A kiosk's head, 22 kg with its drawer and screen, sits on this part, which closes the top of the pedestal. The shell around it is 1.5 mm steel, 550 x 280 mm outside with 50 mm front chamfers, and ends 1 mm below the head's seat; its back is open over 460.4 mm. Taking the middle of the shell's front edge at seat height as datum, M6 screws go up into the head at x = 60 and 210, y = ±228, and the cables rise at x = 252, y = -100 through a grommet whose 29 mm rim hangs 2 mm below the head's floor. The head's M4 earth stud hangs 10.5 mm below that floor at x = 190, y = 120. The rear door's top edge is 43 mm below the seat, and the door must not lift off its 20 mm hinge pins while shut. The head may be pushed backward with 130 N, 540 mm above the seat. Indoor use; 200 a year.

The head needs a flat seat and the door needs something above it. I make both from one laser-cut sheet of 2 mm DC01 with a 40 mm flange folded down at the rear.

The flange is the doorway's lintel. It leaves 3 mm over the door, so a shut door can't rise the 20 mm that frees its hinges. At 460 mm wide it fits the shell's open back with 0.2 mm at each end.

The plate stands 1 mm above the shell's edge, so the head rests on the plate and not on a cut edge or a weld. Its outline lies 0.2 mm inside the shell's front, chamfers and sides for welding. Beside the flange it stops 4.5 mm short of the shell's back, clear of the bend, and isn't welded there; the flange's ends are. The screw holes are 7.6 mm, which gives the M6 screws 0.8 mm each way to meet the head's nuts. A 34 mm hole clears the grommet's rim. A 130 x 340 mm window in the middle leaves the head's earth stud free, 15 mm from the nearest edge, and is closed by the head's floor. The part is powder coated with the pedestal.

The model, in FreeCAD:

```python
"""Pedestal top. Lies upside down."""

import math

import FreeCAD as App
import Part
from FreeCAD import Vector

SHEET, PLATE = 1.5, 2  # shells; end plates
FIT = 0.2
WIDTH, DEPTH = 550, 280
WINDOW_R = 10
M6_CLEAR = 6.6
CHAMFER = 50
DOORWAY_W = 450
LINTEL = 40
RAIL_W = DOORWAY_W + 10  # the lintel, in the shell's open back
HEAD_BOLTS = [(x, y) for x in (60, 210) for y in (-228, 228)]  # M6 screws up into the head
WINDOW_X, WINDOW_L, WINDOW_W = 140, 130, 340  # in the top plate, closed by the head's floor
RISER, RISER_HOLE = (252, -100), 34  # the cables' way up, round the grommet's rim


def mirrored(half):
    return half + [(x, -y) for x, y in reversed(half)]


def round_corners(solid, radius):
    upright = [e for e in solid.Edges if abs(e.tangentAt(e.FirstParameter).z) > 0.99]
    return solid.makeFillet(radius, upright)


def end_plate(flange):
    """Closes the pedestal's top; its rear flange is the doorway's lintel."""
    inset, rear = SHEET + FIT, DEPTH - 3 * PLATE
    outline = mirrored([(rear + inset, WIDTH / 2), (CHAMFER, WIDTH / 2), (0, WIDTH / 2 - CHAMFER)])
    face = Part.Face(Part.makePolygon([Vector(x, y, 0) for x, y in outline + outline[:1]]))
    face = face.makeOffset2D(-inset, join=2)  # sharp corners
    plate = round_corners(face.extrude(Vector(0, 0, PLATE)), PLATE)

    def point(x, z):
        return Vector(x, -RAIL_W / 2, z)

    bend_x, bend_z = DEPTH - 2 * PLATE, 2 * PLATE

    def on_bend(radius):
        d = radius * math.sqrt(0.5)
        return point(bend_x + d, bend_z - d)

    profile = [
        Part.LineSegment(point(rear, 0), point(bend_x, 0)),
        Part.Arc(point(bend_x, 0), on_bend(2 * PLATE), point(DEPTH, bend_z)),
        Part.LineSegment(point(DEPTH, bend_z), point(DEPTH, flange)),
        Part.LineSegment(point(DEPTH, flange), point(DEPTH - PLATE, flange)),
        Part.LineSegment(point(DEPTH - PLATE, flange), point(DEPTH - PLATE, bend_z)),
        Part.Arc(point(DEPTH - PLATE, bend_z), on_bend(PLATE), point(bend_x, PLATE)),
        Part.LineSegment(point(bend_x, PLATE), point(rear, PLATE)),
        Part.LineSegment(point(rear, PLATE), point(rear, 0)),
    ]
    rail = Part.Face(Part.Wire([c.toShape() for c in profile])).extrude(Vector(0, RAIL_W, 0))
    return plate.fuse(rail)


window = round_corners(
    Part.makeBox(WINDOW_L, WINDOW_W, PLATE, Vector(WINDOW_X - WINDOW_L / 2, -WINDOW_W / 2, 0)),
    WINDOW_R,
)
riser = Part.makeCylinder(RISER_HOLE / 2, PLATE, Vector(RISER[0], -RISER[1], 0))
bolts = [Part.makeCylinder((M6_CLEAR + 1) / 2, PLATE, Vector(x, y, 0)) for x, y in HEAD_BOLTS]

result = end_plate(LINTEL).cut([window, riser] + bolts).removeSplitter()
Part.show(result)
```
